Two stepper motors aim a ball launcher's head, and the same small gear goes on both, 4,000 a year. It drives a 39-tooth nylon gear at 26.5 mm centres on one motor and a 56-tooth sector of filled nylon at 35 mm on the other, all module 1 and 20°, both mates with a profile shift of -0.25. Measured from the motor's face, the mates' teeth lie from 6.3 to 13.5 mm in the first place and from 3.3 to 10.8 mm in the second. The shaft is 5 mm thick and 24 mm long, with a flat 0.5 mm deep that starts 9 mm from the face. Peak torque is 0.25 N m, reversing at every shot, without lubrication.

The centres give 14 teeth: 2 x 26.5 - 39, and likewise 2 x 35 - 56. At 20° so few teeth would be undercut, so the profile is shifted out by 0.25, which also matches the mates.

The tooth force is 0.25 / 0.007 = 36 N. The face is 7.5 mm wide, of which at least 7 mm meets the mate, so that is about 36 / (7 x 0.28) = 18 MPa at the root, modest for acetal, which also runs dry against nylon. Moulding forms teeth and bore together.

The shaft is still round under part of the teeth, as its flat starts only 9 mm from the motor. The toothed part therefore has a plain 5.1 mm bore, and a hub 13 mm across and 8 mm long behind it carries the D-shaped bore. In both positions that hub lies wholly on the flat. An M3 set screw through the hub, threaded after moulding, fixes the gear's place along the shaft.

The part in FreeCAD (millimetres):

```python
"""Pinion. Its toothed end faces the motor and lies on z = 0, which is 6.3 mm from the motor's face in the first place and 3.8 mm in the second."""

import math
import FreeCAD as App
import Part
from FreeCAD import Vector

DRAFT = 1
AIM_M = 1
PINION_TEETH = 14
AIM_SHIFT = 0.25
AIM_FACE = 7.5
PINION_HUB = 8
PINION_SET = 11.5
MOTOR_FLAT = 0.5  # depth of the flat on the stepper motors' shafts


def polar(r, angle):
    return r * math.cos(math.radians(angle)), r * math.sin(math.radians(angle))


def boss(z, d, height, draft=DRAFT):
    """A round feature that narrows by its draft on its way up from z."""
    tip = d / 2 - height * math.tan(math.radians(draft))
    return Part.makeCone(d / 2, tip, height, Vector(0, 0, z))


def d_bore(z, length, d, flat):
    """The bore for a shaft's flat, which faces +x."""
    r, x = d / 2 + 0.05, flat + 0.05
    y = math.sqrt(r**2 - x**2)
    low, high = Vector(x, -y, z), Vector(x, y, z)
    arc = Part.Arc(high, Vector(-r, 0, z), low).toShape()
    chord = Part.LineSegment(low, high).toShape()
    return Part.Face(Part.Wire([arc, chord])).extrude(Vector(0, 0, length))


def flank(module, teeth, shift):
    """One side of an involute tooth of 20 degrees, root to tip: (radius, degrees from its middle)."""
    pitch, pressure = module * teeth / 2, math.radians(20)
    base, root, tip = pitch * math.cos(pressure), pitch - module * (1.25 - shift), pitch + module * (1 + shift)
    half = (math.pi / 2 + 2 * shift * math.tan(pressure) - 0.08) / teeth + math.tan(pressure) - pressure  # backlash 0.16 x module a pair
    foot = max(base, root + 0.3 * module)
    radii = [foot, foot + (tip - foot) * 0.4, tip]
    curve = [(r, math.degrees(half - math.tan(math.acos(base / r)) + math.acos(base / r))) for r in radii]
    return [(root, curve[0][1] + math.degrees(0.12 * module / root)), *curve]


def toothed(profile, teeth, first):
    """A gear's face with a tooth at the angle first."""
    edges, start, last = [], None, None
    for k in range(teeth):
        rise, fall = ([Vector(*polar(r, first + 360 * k / teeth + s * a), 0) for r, a in profile] for s in (-1, 1))
        if k:
            edges.append(Part.LineSegment(last, rise[0]).toShape())
        else:
            start = rise[0]
        edges += [
            Part.LineSegment(rise[0], rise[1]).toShape(),
            Part.Arc(rise[1], rise[2], rise[3]).toShape(),
            Part.LineSegment(rise[3], fall[3]).toShape(),
            Part.Arc(fall[3], fall[2], fall[1]).toShape(),
            Part.LineSegment(fall[1], fall[0]).toShape(),
        ]
        last = fall[0]
    edges.append(Part.LineSegment(last, start).toShape())
    return Part.Face(Part.Wire(edges))


def spur(module, teeth, width, first=0, shift=0):
    return toothed(flank(module, teeth, shift), teeth, first).extrude(Vector(0, 0, width))


def pinion_blank():
    pinion = spur(AIM_M, PINION_TEETH, AIM_FACE, 0, AIM_SHIFT)
    pinion = pinion.fuse(boss(AIM_FACE, 13, PINION_HUB))
    pinion = pinion.cut(Part.makeCylinder(5.1 / 2, AIM_FACE))
    return pinion.cut(d_bore(AIM_FACE, PINION_HUB, 5, 2.5 - MOTOR_FLAT))


blank = pinion_blank()
height = PINION_SET
d = 3
depth = 8

result = blank.cut(Part.makeCylinder(d / 2, depth, Vector(0, 0, height), Vector(1, 0, 0)))
Part.show(result)
```
